- Two of these surround a round motor body and pass its heat, about 45 W in all, to still air.
- Datum: the body's axis. The body is 56.94 mm in diameter and must be gripped without an air gap.
- An end block stands at each end, 70 mm square with 12 mm corner radii; inner faces 167 mm apart. Nothing may stand more than 0.5 mm proud of the blocks' outline.
- The blocks are drawn onto the body, and the heatsink must not take that force.
- Four 5 mm tie rods run past, 29 mm to each side of the axis and 16.5 mm above and below it. They go in after the heatsink.
- Water jets, air up to 40 °C.
- 600 a year.

The section is the same all along, so 6063-T6 extrusion suits it, and 600 pieces use about 100 m a year. I split the heatsink along a diagonal. Both halves then come from one die, the second turned by 180°.

The diagonal also puts the clamping ears in the corners, where the outline reaches 44.5 mm from the axis instead of 35. Each half has two clearance holes in its ear and two M4 threads in its thicker nose, 116 mm apart. A 3 mm gap between ear and nose at the screws lets them pull the bore tight on the body.

The wall is 2.1 mm and its outside radius 30.57, which clears the rods by 0.3 mm. Fins 1.5 mm thick stand 3.5 to 4.5 mm apart, with a wider lane for each rod. The length is 166.4 mm, 0.6 short of the space, so the blocks never press on it. Black anodising helps it radiate.

The part in FreeCAD (millimetres):

```python
"""Heatsink half. z is the body's axis, with 0 at half the length.

Drawn with the split level: in place, with x to the side and y up, it is turned by +45 degrees about z, and its mate by 225.
"""

import FreeCAD as App
import Part
from FreeCAD import Vector

SLIP = 0.06  # play of slip fits and bonded seats, on the diameter
LENGTH = 227
BLOCK, BLOCK_R = 70, 12
FRONT_T, REAR_T = 25, 35
FORCER_D = 57
SHELL_D = FORCER_D - SLIP
SINK_L = LENGTH - FRONT_T - REAR_T - 0.6  # short of the blocks, so that the tie rods press on the forcer alone
SINK_WALL, FIN_T, STEM_T, FIN_R = 2.1, 1.5, 2, 0.5
SIDE_FINS, TOP_FINS = (-10, -5, 0, 5, 10, 21), [12 - 5.5 * k for k in range(7)]
BRANCH = 27  # the two short fins on the corner's stem
EAR_FACE, EAR_BACK, EAR_SEAT = 0.5, 6, 3.5  # from the split: the ear that the screws pass
NOSE_FROM, NOSE_FACE, NOSE_LIP, NOSE_LIP_AT = 17, 2.5, 0.1, 42  # the nose that they screw into
CLAMP_AT, CLAMP_PITCH, CLAMP_M, CLAMP_HOLE, CLAMP_BORE = 38, 116, 4, 4.5, 7.5
X, Y, Z = Vector(1, 0, 0), Vector(0, 1, 0), Vector(0, 0, 1)


def bar(x, y, width, height):
    """A box over the full length, from its low corner in x and y."""
    return Part.makeBox(width, height, SINK_L, Vector(x, y, -SINK_L / 2))


def rod(radius):
    """A cylinder over the full length, on the body's axis."""
    return Part.makeCylinder(radius, SINK_L, Vector(0, 0, -SINK_L / 2))


def heatsink_section():
    """The extruded profile: the split lies along x, and the fins stand at 45 degrees to it."""
    outline = bar(-BLOCK / 2, -BLOCK / 2, BLOCK, BLOCK)
    outline = outline.makeFillet(BLOCK_R, [e for e in outline.Edges if abs(e.CenterOfMass.z) < 1e-4])
    outline = outline.rotated(Vector(), Z, 45)

    fins = [bar(x - BLOCK, y - FIN_T / 2, BLOCK, FIN_T) for x, y in [(0, y) for y in SIDE_FINS] + [(-BRANCH, BRANCH)]]
    fins += [bar(x - FIN_T / 2, y, FIN_T, BLOCK) for x, y in [(x, 0) for x in TOP_FINS] + [(-BRANCH, BRANCH)]]
    fins.append(bar(NOSE_FROM, 0, BLOCK, BLOCK))
    parts = [fin.rotated(Vector(), Z, -45) for fin in fins]
    parts.append(bar(-STEM_T / 2, 0, STEM_T, BLOCK))
    parts.append(bar(-BLOCK, 0, BLOCK, EAR_BACK))
    section = rod(SHELL_D / 2 + SINK_WALL).multiFuse(parts).removeSplitter()
    section = section.common(outline)

    points = [(-BLOCK, EAR_FACE), (0, EAR_FACE), (0, NOSE_FACE), (NOSE_LIP_AT, NOSE_FACE), (NOSE_LIP_AT, NOSE_LIP), (BLOCK, NOSE_LIP),
              (BLOCK, BLOCK), (-BLOCK, BLOCK), (-BLOCK, EAR_FACE)]
    above = Part.Face(Part.makePolygon([Vector(x, y, -SINK_L / 2) for x, y in points])).extrude(Z * SINK_L)
    section = section.common(above).cut(rod(SHELL_D / 2)).removeSplitter()
    return section.makeFillet(FIN_R, [e for e in corners(section) if e.CenterOfMass.y > NOSE_FACE + 1])  # tips and roots of the fins


def corners(body):
    """The lengthwise edges at which two faces meet at an angle."""
    found = []
    for edge in body.Edges:
        middle = edge.CenterOfMass
        if abs(middle.z) > 1e-4:
            continue
        normals = [face.normalAt(*face.Surface.parameter(middle)) for face in body.ancestorsOfType(edge, Part.Face)]
        if len(normals) == 2 and normals[0].cross(normals[1]).Length > 0.05:
            found.append(edge)
    return found


half = heatsink_section()
for z in (CLAMP_PITCH / 2, -CLAMP_PITCH / 2):
    half = half.cut(Part.makeCylinder(CLAMP_HOLE / 2, EAR_BACK, Vector(-CLAMP_AT, 0, z), Y))
    half = half.cut(Part.makeCylinder(CLAMP_BORE / 2, EAR_BACK, Vector(-CLAMP_AT, EAR_SEAT, z), Y))
    half = half.cut(Part.makeCylinder(CLAMP_M / 2, BLOCK_R + CLAMP_M, Vector(CLAMP_AT, 0, z), Y))

result = half
Part.show(result)
```
